A servo's last gear is also its output shaft. Heights are from the underside of the toothed wheel.

- Driver: 10 teeth, module 0.5, 20°, shift +0.4, axis 10.75 mm away, reaching from −0.05 to 5.35. Reduction 3.3:1.
- Two wheels, 14.4 mm across, also turn on the driver's axis, from −3.35 to −2.15 and from 5.35 to 7.65. Their tips pass 3.55 mm from the shaft's axis.
- Two ball bearings, 6 mm bore and 4 mm wide, start at −7.7 and 8. Inner rings may be touched up to 7.8 mm diameter.
- Above the upper bearing, a horn with the standard 25-tooth spline, 5.9 mm, is held by an M3 × 6 screw. The horn's outer face is at 15.8, and the screw must clamp horn and inner ring.
- At the lower end, a plastic coupling 4 mm across and 3 mm long, with one 0.5 mm flat, turns an angle sensor.
- The horn's correct angle must be visible.
- The case leaves 17.5 mm across for the wheel.
- Worst torque 3.82 N·m, rarely.
- 30,000 a year.

Teeth, shaft, spline and a flatted socket in one piece are costly to cut, so the gear is metal injection moulded in 16MnCr5. The teeth are then case-hardened, and only the two journals are ground, to 5.99 mm.

- The wheel has 33 teeth over a 5 mm face. Its tips are 17 mm across, just over 0.2 mm a side inside the case.
- The underside is cored 2.5 mm deep and a 2.5 mm hole runs through the shaft, to even out the walls for sintering.
- A 6.7 mm shoulder clears the tips of both 14.4 mm wheels by 0.2 mm. It seats on the upper inner ring and leaves 0.15 mm of float above the lower one, so the housing cannot clamp the bearings.
- The shaft ends at 15.6, 0.2 mm below the horn's face, so the screw's head bears on the horn and not on the shaft.
- The spline is the thinnest driven section: 5.33 mm at the roots round a 3 mm thread. There 3.82 N·m gives 143 MPa in shear.
- A notch in the end face shows the horn's angle.

CAD program (FreeCAD, mm):

```python
"""Output gear. z = 0 is the wheel's underside. The wheel lies midway between its two journals."""

import math

import FreeCAD as App
import Part
from FreeCAD import Vector

FLOOR = 0.8
SLIP = 0.05
LEAD_IN = 0.3
SHEET = 2
OVERALL_W = 55.6
CENTRE_THREAD = 3
CENTRE_THREAD_L = 7
INDEX_D = 0.8
INDEX_DEEP = 0.3
SHAFT_INDEX_X = 2.05
polar = lambda r, degrees: Vector(r * math.cos(math.radians(degrees)), r * math.sin(math.radians(degrees)), 0)
ARM_Z = OVERALL_W / 2 - SHEET  # the horn's outer face, from the middle of the case


class Gear:
    def __init__(self, module, teeth, shift, pressure=20, backlash=0.02, addendum=1, dedendum=1.25, fillet=0):
        self.module, self.teeth, self.shift = module, teeth, shift
        self.pressure, self.backlash = pressure, backlash
        self.addendum, self.dedendum, self.fillet = addendum, dedendum, fillet


SHIFT = 0.4
SHORT = 0.9
ROOT_FILLET = 0.38  # in modules, at the roots of the wheel's teeth
OUTPUT_WHEEL = Gear(0.5, 33, -SHIFT, addendum=SHORT, fillet=ROOT_FILLET)
SPLINE = Gear(0.225, 25, 0, 37.5, 0.01, 0.6, 0.65)  # the standard 25T servo spline, 5.9 across
tip_r = lambda g: g.module * (g.teeth / 2 + g.addendum + g.shift)
root_r = lambda g: g.module * (g.teeth / 2 - g.dedendum + g.shift)
BUSH_L = 2
PRESS = 0.02
FACE_1, FACE_2, FACE_3, FACE_4 = 1.2, 1.3, 2.3, 5
CORE_D, CORE_DEEP, SHAFT_CORE_D = 12, 2.5, 2.5  # the output gear is cored to even walls
GAP = 0.3
THRUST_PLAY, GEAR_GAP = 0.05, 0.4  # under each gear, and between gears that overlap
OUTPUT_FLOAT = 0.15  # above the lower bearing, so that the mouldings can't clamp the pair
DECK_Z = 3.8
DECK_T = 2.5
BEARING_BORE = 6
BEARING_W = 4
JOURNAL_D, SHOULDER_D, RELIEF = BEARING_BORE - 0.01, 6.7, 0.2
COUPLING_D, COUPLING_FLAT, COUPLING_L = 4, 0.5, 3
DECK_TOP = DECK_Z + DECK_T
BUSH_Z = DECK_Z + FLOOR
GEAR_1_Z = BUSH_Z + BUSH_L + THRUST_PLAY
GEAR_2_Z = GEAR_1_Z + FACE_1 + GEAR_GAP
GEAR_3_Z = GEAR_2_Z + FACE_2 + GEAR_GAP
OUTPUT_Z = GEAR_3_Z + THRUST_PLAY
WHEEL_3_Z = OUTPUT_Z + FACE_4 + GAP + THRUST_PLAY
BEARING_Z = WHEEL_3_Z + FACE_3 + GAP + THRUST_PLAY
CROWN_Z = BEARING_Z + BEARING_W
SHAFT_END = ARM_Z - RELIEF  # short of the horn's face, so that the centre screw clamps horn and inner ring to the shoulder
SHOULDER_Z = DECK_TOP + OUTPUT_FLOAT
COUPLING_Z = DECK_TOP - BEARING_W + RELIEF  # the shaft's lower end


def disc(z, d, length):
    """A round on the axis, from z upward."""
    return Part.makeCylinder(d / 2, length, Vector(0, 0, z))


def end_chamfer(z, d, way=1, size=LEAD_IN):
    """The ring that chamfers the end of a shaft, which runs from z upward (way 1) or downward (-1)."""
    points = [(d / 2 - size, z), (d / 2 + size, z), (d / 2 + size, z + 2 * way * size), (d / 2 - size, z)]
    section = Part.Face(Part.makePolygon([Vector(r, 0, h) for r, h in points]))
    return section.revolve(Vector(0, 0, 0), Vector(0, 0, 1), 360)


def flatted(z, d, flat, length):
    """A round with one flat, toward +x."""
    return disc(z, d, length).cut(Part.makeBox(d, d, length, Vector(d / 2 - flat, -d / 2, z)))


def teeth(g, z, length):
    """Involute teeth from z upward, with a tooth on +x."""
    pressure = math.radians(g.pressure)
    pitch_r = g.module * g.teeth / 2
    base, tip, root = pitch_r * math.cos(pressure), tip_r(g), root_r(g)
    thickness = g.module * (math.pi / 2 + 2 * g.shift * math.tan(pressure)) - g.backlash
    involute = lambda a: math.tan(a) - a
    half = lambda r: math.degrees(thickness / 2 / pitch_r + involute(pressure) - involute(math.acos(min(base / r, 1))))
    rho = g.fillet * g.module
    toe = math.sqrt((root + rho) ** 2 - rho**2)  # where the fillet meets the flank
    foot = max(base, toe)
    heel = half(foot) + math.degrees(math.asin(rho / (root + rho)))  # and where it meets the root circle
    flank, step = (foot, (foot + tip) / 2, tip), 360 / g.teeth
    edges = []
    for a in (k * step for k in range(g.teeth)):
        sides = []
        for side in (-1, 1):
            run = [Part.Arc(*(polar(r, a + side * half(r)) for r in flank)).toShape()]  # from tip to root
            if foot > toe:
                run.append(Part.LineSegment(*(polar(r, a + side * half(foot)) for r in (toe, foot))).toShape())
            if rho:
                middle = polar(root + rho, a + side * heel) + polar(rho, a + side * ((half(foot) + heel) / 2 - 135))
                run.append(Part.Arc(polar(toe, a + side * half(foot)), middle, polar(root, a + side * heel)).toShape())
            sides.append(run)
        crest = Part.Arc(*(polar(tip, a + k * half(tip)) for k in (-1, 0, 1))).toShape()
        valley = Part.Arc(*(polar(root, a + t) for t in (heel, step / 2, step - heel))).toShape()
        edges += sides[0][::-1] + [crest] + sides[1] + [valley]
    outline = Part.Face(Part.Wire(edges))
    return outline.translated(Vector(0, 0, z)).extrude(Vector(0, 0, length))


foot, shoulder, seat, spline, end = (z - OUTPUT_Z for z in (COUPLING_Z, SHOULDER_Z, BEARING_Z, CROWN_Z, SHAFT_END))

p = teeth(OUTPUT_WHEEL, 0, FACE_4)
p = p.cut(Part.makeCone(CORE_D / 2, CORE_D / 2 - CORE_DEEP * math.tan(math.radians(2)), CORE_DEEP))
p = p.fuse(disc(shoulder, SHOULDER_D, seat - shoulder))
p = p.fuse(disc(foot, JOURNAL_D, spline - foot))
p = p.fuse(teeth(SPLINE, spline, end - spline)).removeSplitter()
p = p.cut(end_chamfer(foot, JOURNAL_D))
p = p.cut(end_chamfer(spline, JOURNAL_D, -1, JOURNAL_D / 2 - tip_r(SPLINE) - PRESS))
p = p.cut(end_chamfer(end, 2 * tip_r(SPLINE), -1, LEAD_IN + SLIP))
p = p.cut(flatted(foot, COUPLING_D, COUPLING_FLAT, COUPLING_L))
p = p.cut(disc(foot, SHAFT_CORE_D, end - foot))
p = p.cut(disc(end - CENTRE_THREAD_L, CENTRE_THREAD, CENTRE_THREAD_L))
p = p.cut(Part.makeBox(2 * INDEX_D, INDEX_D, INDEX_DEEP, Vector(SHAFT_INDEX_X - INDEX_D / 2, -INDEX_D / 2, end - INDEX_DEEP)))

result = p.removeSplitter()
Part.show(result)
```
